A servo motor's holding brake needs a housing that also carries its coil's magnetic flux, 20,000 a year. From the front joint, z = 0, the stator frame ahead is 40 square with a 37 bore; above y = 13 its potted leads and earth screw come within 0.3 of the joint. A bracket with a spigot 35.96 × 1.6 closes the rear at z = 34. M3 tie screws pass at (-15.6, 15.6) and (15.6, -15.6), and 2 mm spring pins enter both joints by 3 at (11.5, -17.2). At 45 and 225 degrees, mounting screws need everything beyond radius 19.5. An 8.8 shaft turns inside. The bobbin is 19.1 inside, 26.8 outside and 17.6 long, with a lug 5.2 wide that reaches up to y = 14; its leads leave at the top, z = 6.5 to 9, past two M2 screws for their outlet at x = ±5.8, z = 5.8. A 35.4 armature lands at z = 23, pushed off by three springs, 3.1 × 9.1 and 20.7 N each, at radius 15.8. Between them three M2 screws hold the brake stack, 9 high with heads.

Flux and housing both want metal in the same place, so one piece of soft sintered steel does both jobs. Pressing forms the outline and the coil's ring pocket; the fits are turned.

The pocket, 19 to 27 across and 18 deep, leaves an inner pole of π/4 × (19² - 10.2²) = 202 mm² and a wider outer one. Under it 5 mm of steel joins the two. The inner pole is turned 0.03 lower, so the armature lands on the outer pole alone and remanence can't hold it against the springs.

The springs stand in flat holes, 3.4 across and 9 deep, which leaves them 9.1 long at a 0.1 gap. The rear cavity is 36 across and 11 deep: 9 for the stack, 1.6 for the bracket's spigot and 0.4 of air.

The front spigot, 36.96 across, is cut away above y = 13 to clear leads and earth screw. The scooped corners go in to 19.4, which leaves a wall of 1.4 round the cavity.

CAD program (build123d, mm):

```python
"""Brake housing. Housing and magnet body in one: the coil lies in a ring pocket between the inner and the outer pole."""

from build123d import *

BODY_HALF = 20
BODY_CORNER = 2
SCOOP_ROOT = 19.4  # radius of the scoops' floor: room for the head of an M4 mounting screw
SCOOP_R = 8.6
SCOOP_ANGLE = 45
SCOOP_LIP = 0.6
HOUSING_AT = 35
BRACKET_AT = 69
TIE_OFFSET = 15.6
TIE_SCREWS = [(-TIE_OFFSET, TIE_OFFSET), (TIE_OFFSET, -TIE_OFFSET)]
DOWEL_D = 2
DOWEL_DEPTH = 3.5
DOWEL_PLACE = (11.5, -17.2)
M2 = 2
M3_CLEAR = 3.4
LEAD_IN = 0.3
SPIGOT_PLAY = 0.04
CORE_SEAT = 37
REAR_SPIGOT_H, REAR_SPIGOT_ID = 1.5, 33
SPIGOT_CUT_Y, SPIGOT_STUB = 13, 0.1  # the spigot is cut away over the leads and the earth screw
HOUSING_BORE, CAVITY_D = 10.2, 36
POCKET_AT, POLE_AT, POCKET_ID, POCKET_OD = 40, 58, 19, 27
POLE_RELIEF = 0.03  # within 0.005: the inner pole stands back, so that remanence can't hold the armature once the coil is off
LUG_Y = 14
BRAKE_CIRCLE_R, SPACER_ANGLE, SPRING_ANGLE, BRAKE_POSTS = 15.8, 0, 60, 3
SPRING_HOLE, SPRING_DEPTH = 3.4, 9
BRAKE_THREAD_DEPTH = 5.4
TONGUE_SCREW_AT = 40.8
TONGUE_SCREW_X = 5.8
TONGUE_THREAD_DEPTH = 5
BRAKE_WIRE_HOLE, BRAKE_WIRE_HOLE_AT = 5.2, 42.8  # the leads are soldered to the pins through it
LEAD_GROOVE_W, LEAD_GROOVE_R = 5.6, 16.5  # lets the bobbin's lug and pins into the pocket
DOWN = (Align.CENTER, Align.CENTER, Align.MAX)


def level(y):
    """The plane at height y, facing up; its x is the piece's z and its y the piece's x."""
    return Plane((0, y, 0), x_dir=(0, 0, 1), z_dir=(0, 1, 0))


def body_outline(grow=0, lip=SCOOP_LIP):
    """The motor's section, offset by grow: a square with two round corners and two scoops."""
    with BuildSketch(mode=Mode.PRIVATE) as outline:
        side = 2 * (BODY_HALF + grow)
        RectangleRounded(side, side, max(BODY_CORNER + grow, 0.8))
        with PolarLocations(SCOOP_ROOT + SCOOP_R, 2, SCOOP_ANGLE):
            Circle(SCOOP_R - grow, mode=Mode.SUBTRACT)
        fillet([v for v in outline.vertices() if v.X * v.Y > 0], lip)
    return outline.sketch.face()


def turned(points):
    """Half section through the axis, from (radius, z) corners."""
    return Face(Wire.make_polygon([(r, 0, z) for r, z in points]))


def coil_pocket():
    with BuildSketch(mode=Mode.PRIVATE) as pocket:
        Circle(POCKET_OD / 2)
        Rectangle(LEAD_GROOVE_W, 2 * LEAD_GROOVE_R, align=(Align.CENTER, Align.MIN))
        Circle(LEAD_GROOVE_R, mode=Mode.INTERSECT)
        Circle(POCKET_ID / 2, mode=Mode.SUBTRACT)
    return pocket.sketch.face()


def lead_hole():
    """Down from the housing's top into the groove, over the bobbin's pins; z counts from the motor's mounting face, 35 ahead of the front joint, as does every name that ends in _AT."""
    return Solid.make_cylinder(BRAKE_WIRE_HOLE / 2, BODY_HALF - LUG_Y, Plane((0, LUG_Y, BRAKE_WIRE_HOLE_AT), z_dir=(0, 1, 0)))


length, pole, floor = BRACKET_AT - HOUSING_AT, POLE_AT - HOUSING_AT, POCKET_AT - HOUSING_AT
spigot = (CORE_SEAT - SPIGOT_PLAY) / 2
with BuildPart() as housing:
    extrude(body_outline(), length)
    revolve(turned([(0, -REAR_SPIGOT_H), (spigot - LEAD_IN, -REAR_SPIGOT_H), (spigot, LEAD_IN - REAR_SPIGOT_H), (spigot, 0), (0, 0)]), Axis.Z)
    revolve(turned([(0, -REAR_SPIGOT_H), (REAR_SPIGOT_ID / 2, -REAR_SPIGOT_H), (REAR_SPIGOT_ID / 2, 0), (HOUSING_BORE / 2, 0), (HOUSING_BORE / 2, pole),
                    (CAVITY_D / 2, pole), (CAVITY_D / 2, length - LEAD_IN), (CAVITY_D / 2 + LEAD_IN, length), (0, length)]), Axis.Z, mode=Mode.SUBTRACT)
    with Locations((0, SPIGOT_CUT_Y, -SPIGOT_STUB)):
        Box(CORE_SEAT, BODY_HALF, REAR_SPIGOT_H, align=(Align.CENTER, Align.MIN, Align.MAX), mode=Mode.SUBTRACT)
    extrude(Pos(Z=floor) * coil_pocket(), pole - floor, dir=(0, 0, 1), mode=Mode.SUBTRACT)
    add(Pos(Z=-HOUSING_AT) * lead_hole(), mode=Mode.SUBTRACT)
    with Locations(*TIE_SCREWS):
        Hole(M3_CLEAR / 2)
    with Locations((0, 0, pole)):
        Cylinder(POCKET_OD / 2, POLE_RELIEF, align=DOWN, mode=Mode.SUBTRACT)
        with PolarLocations(BRAKE_CIRCLE_R, BRAKE_POSTS, SPRING_ANGLE):
            Cylinder(SPRING_HOLE / 2, SPRING_DEPTH, align=DOWN, mode=Mode.SUBTRACT)
        with PolarLocations(BRAKE_CIRCLE_R, BRAKE_POSTS, SPACER_ANGLE):
            Cylinder(M2 / 2, BRAKE_THREAD_DEPTH, align=DOWN, mode=Mode.SUBTRACT)
    with Locations((*DOWEL_PLACE, 0), (*DOWEL_PLACE, length)):
        Hole(DOWEL_D / 2, DOWEL_DEPTH)
    with Locations(level(BODY_HALF)), Locations(*[(TONGUE_SCREW_AT - HOUSING_AT, side * TONGUE_SCREW_X) for side in (-1, 1)]):
        Cylinder(M2 / 2, TONGUE_THREAD_DEPTH, align=DOWN, mode=Mode.SUBTRACT)

result = housing.part
```
